Under the tail of a two-wheeled robot, a sliding button carries part of the weight; this post joins it to the chassis. The chassis plate is 2 mm thick with its underside 55.5 mm above the floor, and has one countersunk hole for an M3 × 10 screw from above. The button is 22 mm high, 32 mm across and tapped M6 × 1, 16.5 mm deep from its top. It wears and is changed by hand. Expect 3.3 N downwards and, when the button catches on an edge, up to 10 N sideways at the floor. 200 are needed a year.

The length follows from the heights: 55.5 − 22 = 33.5 mm between plate and button. It is a plain turned piece of 6061 aluminium, 12 mm across, so that its flat top steadies it on a single screw. A 10 N pull at the floor is 555 N mm there, or about 100 N in the M3 screw over a 5.5 mm lever.

The top is threaded 10.5 mm deep for the 8 mm of screw that comes through the plate. Below, an M6 stud 15 mm long stays short of the end of the button's thread, so the shoulder seats first. A relief 2 mm long lets the thread run out; at its 4.6 mm core the same pull gives 10 × 22 / 9.6 = 23 MPa. Thread-locker on the M3 screw helps the post stay put while the button is unscrewed.

CAD program (CadQuery, mm):

```python
"""Drag post. Hangs from z = 0; an M6 stud takes the button."""

import cadquery as cq

DECK_T = 2
DECK_TOP = 57.5
DECK_UNDER = DECK_TOP - DECK_T
BUTTON_H = 22
POST_D, POST_L, POST_EDGE = 12, DECK_UNDER - BUTTON_H, 0.5
STUD_D = 6
STUD_L = 15
STUD_LEAD = 0.7
RELIEF_D = 4.6
RELIEF_L = 2
POST_THREAD_L, POST_DRILL_L = 10.5, 13

r, stud, edge = POST_D / 2, STUD_D / 2, POST_EDGE
post = (
    cq.Workplane("XZ")
    .polyline([
        (0, 0), (0, -POST_L - STUD_L), (stud - STUD_LEAD, -POST_L - STUD_L), (stud, STUD_LEAD - POST_L - STUD_L), (stud, -POST_L - RELIEF_L),
        (RELIEF_D / 2, -POST_L - RELIEF_L), (RELIEF_D / 2, -POST_L), (r - edge, -POST_L), (r, -POST_L + edge), (r, -edge), (r - edge, 0),
    ])
    .close()
    .revolve(360, (0, 0), (0, 1))
    .faces(">Z").workplane(origin=(0, 0, 0))
    .cskHole(2.5, 3.6, 90, POST_DRILL_L)
    .faces(">Z").workplane(origin=(0, 0, 0))
    .hole(3, POST_THREAD_L)
)

result = post
```
